- Contact on the back of a robot, through which its bay charges the battery at 5 A.
- Two are fitted, one above the other, with centres 18 mm apart. They must never touch.
- Datum: the robot's vertical axis. The bar's back rests on a plastic panel, 231 mm from the axis. The panel's outside has a radius of 241 mm; the bumper below reaches 250 mm.
- The panel is 5 mm thick behind the bar, with 4.5 mm holes 25 mm either side of the middle.
- The lead's M4 ring lug reaches the middle of the bar from behind, through a window in the panel. It must be clamped on metal, not on plastic.
- The bay's sprung contacts slide on. The robot may stand 15 mm to one side and a little askew.
- 200 a year.

Current, sliding contact and threads all point to brass. I mill it from C360, which cuts and taps cleanly, and nickel-plate it so that the contact face does not tarnish.

The front is an arc of 245 mm radius about the robot's axis. If the robot docks askew, the contacts still meet it at the same distance. It stands 4 mm proud of the panel and 5 mm behind the bumper, which takes the knocks. The bar is 90 mm long, ample for 15 mm of offset, and its front ends are rounded to 5 mm so that the contacts ride on. A height of 10 mm leaves 8 mm of air between the two bars.

Three blind M4 threads enter from the back, so no screw head interrupts the face. The outer two hold the bar; the middle one clamps the lug straight on the brass. At the outer threads the bar is 12.7 mm deep, and the drill stops 2.6 mm short of the face.

The part in CadQuery (millimetres):

```python
"""Charging bar. Its back is y = 0. The outer threads hold it; the middle one clamps the lead's lug straight on the brass"""

import math

import cadquery as cq

DOCK_SEAT = 231
BAR_L = 90
BAR_H = 10
BAR_R = 245
BAR_SCREW_X = 25
PITCH = {3: 0.5, 4: 0.7, 5: 0.8, 6: 1, 10: 1.5}


def tapped(body, plane, points, size, depth):
    """Blind threads, drilled three pitches deeper."""
    return (
        body.copyWorkplane(cq.Workplane(plane))
        .pushPoints(points)
        .circle(size / 2)
        .cutBlind(-depth)
        .pushPoints(points)
        .circle(round(size - PITCH[size], 1) / 2)
        .cutBlind(-(depth + 3 * PITCH[size]))
    )


BAR_THREADS = [(x, BAR_H / 2) for x in (BAR_SCREW_X, 0, -BAR_SCREW_X)]

end_y = math.sqrt(BAR_R**2 - (BAR_L / 2) ** 2) - DOCK_SEAT

bar = (
    cq.Workplane("XY")
    .moveTo(-BAR_L / 2, 0)
    .lineTo(BAR_L / 2, 0)
    .lineTo(BAR_L / 2, end_y)
    .threePointArc((0, BAR_R - DOCK_SEAT), (-BAR_L / 2, end_y))
    .close()
    .extrude(BAR_H)
    .edges("|Z")
    .edges(">Y")
    .fillet(5)
)
bar = tapped(bar, "XZ", BAR_THREADS, 4, 8)

result = bar
```
